The supply clamps of a cabinet switch stay live when it is off. They need a removable guard through which the wires can be seen. Sizes in mm from the shaft axis; depths from the cabinet door's outer face.

- Switch body: 45.4 wide, top face at 21.7, back at depth 57.5. Below height 14 the back steps out to 61.
- Three wire entries at 15 pitch, in rims 12.8 wide that stand 3 above the top face from depth 31.6. The outer rims have notches in their outer sides, at depth 34.8 to 37.6.
- Three screwdriver holes of 6.2 in the back, at height 15.7.
- Wires up to 8 over the insulation come from above and are already connected when the guard goes on from the rear.
- A test finger must not reach the screws through those holes; a thin test probe must.
- Removed by hand, without loose fasteners. Flame-retardant.
- 200,000 a year.

See-through, tough and flame-retardant leads to PC V0, moulded in a polished tool. The core enters from the open front, and one slide from below frees the barbs.

The cover slides on from behind, so the roof has three slots, open to the front, that pass over the connected wires. They are about 10 mm wide, so an 8 mm wire fits. Dividers between the poles keep loose strands apart.

Two barbs inside the side walls catch 0.7 mm deep in the rims' notches. The side walls are only 1.1 mm thick, so they can be prised apart by hand to release them. The roof is 1.5 mm.

Three pegs of 6 mm diameter, 1.5 mm long and cut flat at the body's step, fill most of each screwdriver hole and locate the back. A 2 mm hole through each lets a probe touch the screw. The thick back above the body's step is cored out to keep the walls even.

CAD program (CadQuery, mm):

```python
"""Terminal cover."""

import cadquery as cq

DRAFT = 0.5
PITCH = 15
POLES = (-PITCH, 0, PITCH)
BODY_W, BODY_H, SHOULDER, BODY_END, STEP_H = 45.4, 43.4, 57.5, 61, 28
BODY_TOP = BODY_H / 2
RIM = 12.8
TERMINAL_Y = 15.7
DRIVER_HOLE = 6.2
COVER_FRONT, COVER_TOP, COVER_KNEE, COVER_EAVE = 31, 37.6, 48.4, 27
COVER_WALL, COVER_ROOF, DIVIDER_FRONT, CUTOUT_W, CUTOUT_END = 1.1, 1.5, 36, 10, 45
BARB, BARB_FROM, BARB_TO, BARB_H, PEG_L, PROBE_Y = 0.7, 35, 37.5, 2.2, 1.5, 16.7


def level(z, y=0):
    return cq.Workplane("XY", origin=(0, y, z))


def both_sides(half):
    """A closed outline from its right half."""
    return half + [(-x, y) for x, y in reversed(half)]


def on_top(y):
    """A plane at height y that faces down, with the depth as its y."""
    return cq.Workplane("XZ", origin=(0, y, 0))


COVER_SLOPE = cq.Plane(
    origin=(0, COVER_TOP, COVER_KNEE),
    xDir=(1, 0, 0),
    normal=(0, BODY_END - COVER_KNEE, COVER_TOP - COVER_EAVE),
)


def above_slope(offset=0):
    return cq.Workplane(COVER_SLOPE).workplane(offset=offset).rect(100, 100).extrude(50)


def cover_outside():
    return (
        level(COVER_FRONT, COVER_TOP / 2)
        .rect(BODY_W + 0.2, COVER_TOP)
        .extrude(BODY_END - COVER_FRONT, taper=DRAFT)
        .faces(">Z")
        .edges("|Y")
        .fillet(1)
        .cut(above_slope())
    )


skirt = STEP_H / 2 + 0.1
bays = (
    level(COVER_FRONT, COVER_TOP / 2 - COVER_ROOF)
    .rect(BODY_W - 2 * COVER_WALL + 0.2, COVER_TOP)
    .extrude(SHOULDER - COVER_FRONT, taper=DRAFT)
    .cut(above_slope(-COVER_ROOF))
)
divider = (
    on_top(COVER_TOP)
    .polyline(both_sides([(COVER_WALL / 2 - 0.05, DIVIDER_FRONT), (COVER_WALL / 2 + 0.15, SHOULDER)]))
    .close()
    .extrude(COVER_TOP - BODY_TOP)
)
for x in (-PITCH / 2, PITCH / 2):
    bays = bays.cut(divider.translate((x, 0, 0)))

# the body's shoulder and step
body = (
    cq.Workplane("YZ")
    .polyline([
        (0, COVER_FRONT),
        (BODY_TOP, COVER_FRONT),
        (BODY_TOP, SHOULDER),
        (skirt, SHOULDER),
        (skirt + 0.1, BODY_END),
        (0, BODY_END),
    ])
    .close()
    .extrude(BODY_W, both=True)
)
cover = cover_outside().cut(body).cut(bays)

cutout = (
    on_top(COVER_TOP)
    .polyline(both_sides([(CUTOUT_W / 2 + 0.1, COVER_FRONT), (CUTOUT_W / 2 - 0.05, CUTOUT_END)]))
    .close()
    .extrude(2 * COVER_ROOF)
    .edges("|Y and >Z")
    .fillet(CUTOUT_W / 2 - 0.3)
)
for x in POLES:
    cover = cover.cut(cutout.translate((x, 0, 0)))

# barbs, freed by prising the side walls apart
edge, wall = PITCH + RIM / 2 - BARB, BODY_W / 2 - COVER_WALL + 0.2
barb = (
    on_top(BODY_TOP + BARB_H)
    .polyline([(wall, BARB_FROM), (wall, BARB_TO), (edge, BARB_TO), (edge, BARB_TO - 0.5)])
    .close()
    .extrude(BARB_H)
)
cover = cover.union(barb).union(barb.mirror("YZ"))

# pegs that plug the screwdriver holes
pegs = (
    level(SHOULDER - PEG_L)
    .pushPoints([(x, TERMINAL_Y) for x in POLES])
    .circle(DRIVER_HOLE / 2 - 0.1)
    .extrude(PEG_L)
    .intersect(level(SHOULDER - PEG_L, skirt).box(BODY_W, BODY_H, PEG_L, centered=(True, False, False)))
)
cover = cover.union(pegs)

# the thick back is cored out
core = (
    level(SHOULDER + COVER_ROOF, skirt + COVER_ROOF)
    .box(
        BODY_W - 3 * COVER_ROOF,
        COVER_EAVE - skirt - 2 * COVER_ROOF + 0.5,
        BODY_END - SHOULDER,
        centered=(True, False, False),
    )
    .edges("|Z")
    .fillet(1)
)
cover = cover.cut(core)

# for a test probe
probes = level(COVER_FRONT).pushPoints([(x, PROBE_Y) for x in POLES]).circle(1).extrude(BODY_END)
cover = cover.cut(probes)

result = cover
```
